Design the ceiling of a robot's console recess. It also carries two loudspeakers that sound down into the recess, and a network switch, all lying on top. Two a year.

Datum: middle of the back wall's front face, at the walls' top edge; f runs forward.
- The 2 mm walls stand on three sides: the back at f = 0, x ±130, and sides that splay to x ±158 at f = 103. The front is open.
- Each side wall has a 5.5 mm hole, 20 mm from the back corner and 18 mm down. Above it the top edge is notched, 28 mm wide and 2 mm deep.
- Loudspeakers: centres at x ±94, f = 51; M3 screws from above on a 53 mm square; cones 60 mm across; 150 g each.
- Switch: M4 screws from above at x = 0, f = 11 and 83; 180 g.
- Only the underside is seen. Hands reach the front edge.

The roof rests on the walls, so it is a flat plate with their outline, cut by laser from 2 mm 5052. The load is about 0.5 kg. Even as a simple beam 300 mm long and 105 mm wide it sags less than 1 mm.

Two ears, 26 mm wide, fold down through the notches and lie outside the side walls. An M5 screw through each wall holds them, so the ceiling itself has no fixing screws.

Two millimetres is thin for threads. Self-clinching nuts, eight M3 and two M4, take the screws from above, and the modules can be changed without holding a nut.

Each loudspeaker gets five slots, 5 mm wide, all within 27 mm of its centre and so under the cone. They open about 1,120 mm², 40 % of it. Slots and front edge are broken before powder coating, since fingers reach both.

The part in CadQuery (millimetres):

```python
"""Recess roof. The brief's datum lies at (0, -97, 500) here; f runs toward -y, and z up."""

import math
import cadquery as cq


def sin(degrees):
    return math.sin(math.radians(degrees))


def cos(degrees):
    return math.cos(math.radians(degrees))


def both(*points):
    """The points, and their mirror images on the right side."""
    return [(side * x, *rest) for side in (1, -1) for x, *rest in points]


def corners(*points):
    """The points in all four corners of the plan."""
    return both(*[(x, end * y) for end in (-1, 1) for x, y in points])


DOWN = (0, 0, -1)
CLEAR = {3: 3.4, 4: 4.5, 5: 5.5, 6: 6.6, 8: 9, 10: 10.5}
CLINCH = {3: (4.2, 6.3, 1.5), 4: (5.4, 7.9, 2)}  # self-clinching nuts: hole, body, height
SKIN = 2  # sheet for covers
BEND_R = 2
HALF_WIDTH = 231
COVER_X = HALF_WIDTH - SKIN
BAND_STEP = 20
BAND_R = COVER_X / sin(3 * BAND_STEP)
BAND = [(BAND_R * sin(k * BAND_STEP), -BAND_R * cos(k * BAND_STEP)) for k in range(-3, 4)]
CHEEK_X = 158
CHEEK_Y = BAND[5][1]
RECESS_X, RECESS_Y, ROOF_Z = 130, -97, 500
RECESS = [(-CHEEK_X, CHEEK_Y + 2.5), (-RECESS_X, RECESS_Y), (RECESS_X, RECESS_Y), (CHEEK_X, CHEEK_Y + 2.5)]
EAR_FROM_BACK, EAR_W, EAR_SCREW_DROP = 20, 26, 20
SPEAKERS, SPEAKER_SCREWS = both((94, -148)), corners((26.5, 26.5))
NET_SWITCH = (60, 90, 24)
EAR = 12
NET_SWITCH_AT = (0, -144)


def beside(points, gap):
    """The open polyline that runs gap to the left of this one."""
    line = [cq.Vector(*p) for p in points]
    sides = [cq.Vector(a.y - b.y, b.x - a.x).normalized() for a, b in zip(line, line[1:])]
    return [
        (p + (m + n) * (gap / (1 + m.dot(n)))).toTuple()[:2]
        for p, m, n in zip(line, sides[:1] + sides, sides + sides[-1:])
    ]


def bent_tab(sheet, corner, width, leg):
    """A tab bent from a cover's edge, between reliefs. corner: x runs into the sheet, y along the tab."""
    relief = cq.Workplane(corner).rect(6 * SKIN, 2 * SKIN).extrude(width / 2 + SKIN, both=True)
    outer_r = BEND_R + SKIN
    outer_mid = outer_r - outer_r * cos(45)
    inner_mid = outer_r - BEND_R * cos(45)
    tab = (
        cq.Workplane(corner)
        .moveTo(0, leg)
        .lineTo(0, outer_r)
        .threePointArc((outer_mid, outer_mid), (outer_r, 0))
        .lineTo(4 * SKIN, 0)
        .lineTo(4 * SKIN, SKIN)
        .lineTo(outer_r, SKIN)
        .threePointArc((inner_mid, inner_mid), (SKIN, outer_r))
        .lineTo(SKIN, leg)
        .close()
        .extrude(width / 2, both=True)
    )
    return sheet.cut(relief).union(tab)


def shifted(points, by):
    return [(x + dx, y + dy) for dx, dy in by for x, y in points]


def ear_holes(size):
    """Holes in the ears at both ends of a device that lies along y."""
    return [(0, end * (size[0] / 2 + EAR / 2)) for end in (1, -1)]


def roof_ear(side):
    """At the outer corner of the roof's ear: x runs into the roof, y down."""
    back, front = cq.Vector(side * RECESS_X, RECESS_Y), cq.Vector(side * CHEEK_X, RECESS[0][1])
    along = (front - back).normalized()
    into = cq.Vector(along.y, -along.x) * side
    origin = back + along * EAR_FROM_BACK - into * (2 * SKIN) + cq.Vector(0, 0, ROOF_Z + SKIN)
    return cq.Plane(origin, xDir=into, normal=into.cross(cq.Vector(*DOWN)))


ROOF_EARS = [roof_ear(side) for side in (1, -1)]
EAR_SCREWS = [
    cq.Plane(ear.toWorldCoords((2 * SKIN, EAR_SCREW_DROP, 0)), normal=ear.xDir) for ear in ROOF_EARS
]

roof = (
    cq.Workplane("XY", origin=(0, 0, ROOF_Z))
    .polyline(beside(RECESS, SKIN))
    .close()
    .pushPoints(shifted(SPEAKER_SCREWS, SPEAKERS))
    .circle(CLINCH[3][0] / 2)
    .pushPoints(shifted(ear_holes(NET_SWITCH), [NET_SWITCH_AT]))
    .circle(CLINCH[4][0] / 2)
)
for offset_y, length in ((0, 54), (9, 50), (-9, 50), (18, 38), (-18, 38)):  # loudspeaker grilles
    roof = roof.pushPoints(shifted([(0, offset_y)], SPEAKERS)).slot2D(length, 5)
roof = roof.extrude(SKIN)

for ear in ROOF_EARS:
    roof = bent_tab(roof, ear, EAR_W, EAR_SCREW_DROP + 10)
for screw in EAR_SCREWS:
    roof = roof.cut(cq.Workplane(screw).workplane(offset=-SKIN).circle(CLEAR[5] / 2).extrude(-SKIN))

result = roof
```
